On top of an artificial foot's ankle we want a soft collar that hides the metal and carries the start of a leg cover. A fitter must be able to lift it 22 mm up the pylon, often, and push it back.

Sizes are from the ankle bolt's axis in the ankle top, an egg-shaped flat of 119 by 72 mm.
- A metal plate lies on it: 70 mm long, 45 mm wide, 4.5 mm thick, round in the middle and tapering to 28 mm ends. A dome rises from its middle, 43.5 mm across at the foot, and carries the pylon's receiver.
- The pylon's receiver is a cone, 35.3 mm across at 9 mm up and 40 mm at 18.3 mm up. It tilts 7° each way about a point 9.5 mm below the datum.
- Its left and right M8 screws leave it about 17 mm up, sloping 14° downwards.
- A soft cuff is glued round the collar, flush with the ankle.

It carries no load but gets sweat and rain. 1,500 a year.

Nothing here is loaded, but the collar must hold on without glue, or the fitter could not lift it. I mould it in polyurethane foam at 0.15 g/cm³, firm enough to grip at Shore A 25.

The grip comes from a recess in the underside, as deep as the plate and 0.4 mm smaller all round. Pushed down, the foam closes on the plate's edge.

The window is 61.5 by 43.5 mm and opens by 0.5 mm a side towards the top. At 7° sideways the receiver reaches 22.8 mm from the axis at the collar's top edge, where the window's half width is 22.25 mm, so the soft foam gives way by about half a millimetre. It also passes the 40 mm receiver when lifted. Half-round notches of 4.6 mm radius clear the two side screws.

Outside, a band 3 mm high follows the ankle. Above it the collar steps in and tapers to 14.5 mm, which gives the cuff a ledge and a cone to be glued to.

The model, in CadQuery:

```python
"""Ankle collar."""

from math import sqrt
import cadquery as cq

RIBS = [
    [(3, 63, -78), (3, 74, -70), (2, 79, -58), (1, 78, -42), (-1, 73, -26), (-2, 69, -14), (-2, 65, -6), (-2, 62, 0)],  # back of the heel
    [(-12, 54, -78), (-21, 63, -70), (-24, 68, -58), (-25, 67, -42), (-23, 63, -26), (-20, 59, -14), (-18, 54, -6), (-17, 52, 0)],
    [(-21, 29, -79), (-33, 32, -70), (-35, 34, -58), (-35, 35, -42), (-34, 34, -26), (-32, 32, -15), (-31, 30, -6), (-30, 29, 0)],
    [(-18, -11, -77), (-30, -10, -68), (-33, -7, -57), (-36, -3, -42), (-37, 0, -28), (-38, 2, -16), (-39, 3, -7), (-39, 3, 0)],  # inner ankle
    [(-18, -56, -82), (-30, -53, -72), (-36, -50, -63), (-39, -45, -48), (-39, -38, -33), (-37, -30, -20), (-36, -23, -8), (-35, -21, 0)],  # arch
    [(-38, -102, -104), (-50, -100, -96), (-49, -105, -80), (-44, -93, -60), (-37, -76, -42), (-34, -56, -25), (-31, -42, -10), (-30, -36, 0)],  # ball
    [(-37, -163, -96), (-46, -164, -89), (-43, -168, -74), (-37, -148, -67), (-31, -116, -56), (-27, -80, -34), (-25, -54, -11), (-24, -45, 0)],
    [(-32, -210, -90), (-40, -217, -83), (-34, -217, -62), (-26, -185, -66), (-25, -139, -62), (-21, -96, -39), (-18, -62, -10), (-17, -53, 0)],  # big toe
    [(-10, -208, -90), (-10, -219, -82), (-9, -218, -65), (-11, -188, -67), (-15, -143, -62), (-14, -99, -40), (-12, -67, -10), (-10, -59, 0)],  # first toe gap
    [(8, -206, -91), (10, -216, -83), (9, -214, -68), (7, -187, -69), (0, -142, -63), (-4, -99, -41), (-4, -69, -10), (-3, -61, 0)],
    [(19, -195, -93), (24, -202, -84), (23, -201, -70), (22, -177, -70), (15, -138, -65), (8, -96, -42), (4, -64, -11), (4, -58, 0)],
    [(30, -178, -95), (36, -183, -87), (36, -179, -74), (36, -162, -74), (31, -130, -68), (22, -90, -44), (14, -57, -11), (12, -51, 0)],  # last toe gap
    [(41, -160, -97), (51, -162, -89), (49, -161, -75), (46, -143, -74), (41, -115, -69), (31, -79, -46), (22, -49, -11), (19, -42, 0)],  # little toe
    [(43, -116, -103), (53, -115, -96), (50, -112, -79), (45, -98, -68), (40, -78, -55), (34, -56, -35), (28, -36, -10), (27, -31, 0)],
    [(33, -58, -85), (44, -57, -77), (41, -55, -66), (39, -47, -53), (37, -38, -40), (35, -28, -24), (34, -19, -8), (34, -17, 0)],
    [(27, -3, -76), (39, -3, -67), (39, -2, -57), (39, -1, -43), (37, 1, -29), (36, 2, -17), (36, 2, -7), (37, 2, 0)],  # outer ankle
    [(25, 36, -78), (36, 38, -70), (38, 38, -58), (37, 37, -42), (34, 35, -27), (30, 33, -15), (28, 30, -6), (28, 29, 0)],
    [(17, 58, -78), (25, 66, -70), (26, 70, -58), (26, 68, -42), (21, 64, -26), (17, 60, -14), (14, 55, -6), (13, 52, 0)],
]
RIM_LEVEL = len(RIBS[0]) - 1
REACH = 70  # how far the notches are cut to each side of the axis
COLLAR_H, COLLAR_BAND = 14.5, 3
COLLAR_CORE = [(COLLAR_BAND, 0.86, 0.88), (COLLAR_H, 0.76, 0.77)]
CUFF = [(COLLAR_BAND, 0.99, 0.985), (9.5, 0.96, 0.93), (COLLAR_H, 0.86, 0.84)]
WINDOW, WINDOW_FLARE = (61.5, 43.5, 20, 2.7), 0.5  # length, width, width of the ends, corner radius; it widens upward
NOTCH_R = 4.6  # under the side screws
COLLAR_GRIP = 0.4
PLATE, PLATE_T = (70, 45, 28, 6), 4.5  # the metal plate, as WINDOW, and its thickness; the recess grips its edge


def blend(points, t, closed=False):
    """The place t on the cubic B-spline that the points steer; an open one ends on its first and last point."""
    if closed:
        k, padded = int(t), [points[-1], *points, *points[:2]]
    else:
        k, padded = min(int(t), len(points) - 2), [points[0] * 2 - points[1], *points, points[-1] * 2 - points[-2]]
    f = t - k
    weights = ((1 - f) ** 3, 3 * f**3 - 6 * f**2 + 4, -3 * f**3 + 3 * f**2 + 3 * f + 1, f**3)
    return sum((p * (w / 6) for p, w in zip(padded[k:], weights)), cq.Vector())


def outline(level, stations):
    """Points of the plain last's outline at one level of its ribs."""
    ring = [blend([cq.Vector(p) for p in rib], level) for rib in RIBS]
    return [blend(ring, u, closed=True) for u in stations]


def lozenge(length, width, end_width, corner_r, grow=0):
    """The outline of the adapter's plate and of the collar's window: round in the middle, tapering to square ends."""
    r, corner = width / 2, cq.Vector(end_width / 2, length / 2)
    ratio = r / corner.Length
    touch = corner * ratio**2 + cq.Vector(corner.y, -corner.x) * (ratio * sqrt(1 - ratio**2))
    sharp = (
        cq.Workplane("XY")
        .moveTo(touch.x, -touch.y)
        .threePointArc((r, 0), (touch.x, touch.y))
        .lineTo(corner.x, corner.y)
        .lineTo(-corner.x, corner.y)
        .lineTo(-touch.x, touch.y)
        .threePointArc((-r, 0), (-touch.x, -touch.y))
        .lineTo(-corner.x, -corner.y)
        .lineTo(corner.x, -corner.y)
        .close()
    )
    wire = sharp.val().fillet2D(corner_r, sharp.vertices(">Y or <Y").vals())
    return wire.offset2D(grow)[0] if grow else wire


def rim_outline(z, width=1, length=1):
    points = outline(RIM_LEVEL, [k / 2 for k in range(2 * len(RIBS))])
    edge = cq.Edge.makeSpline(
        [cq.Vector(p.x * width, p.y * length, z) for p in points],
        periodic=True,
        parameters=[float(k) for k in range(len(points) + 1)],
    )
    return cq.Wire.assembleEdges([edge])


def collar_blank():
    """The collar before the recess in its underside."""
    band = cq.Solid.makeLoft([rim_outline(0), rim_outline(*CUFF[0])])
    core = cq.Solid.makeLoft([rim_outline(*level) for level in COLLAR_CORE])
    window = cq.Solid.makeLoft(
        [lozenge(*WINDOW), lozenge(*WINDOW, WINDOW_FLARE).moved(cq.Location((0, 0, COLLAR_H)))]
    )
    notches = cq.Workplane("YZ").center(0, COLLAR_H + 0.5).circle(NOTCH_R).extrude(REACH, both=True)
    return cq.Workplane(obj=band).union(cq.Workplane(obj=core)).cut(cq.Workplane(obj=window)).cut(notches)


def plate_recess():
    return cq.Workplane("XY").add(lozenge(*PLATE, -COLLAR_GRIP)).toPending().extrude(PLATE_T)


result = collar_blank().cut(plate_recess())
```
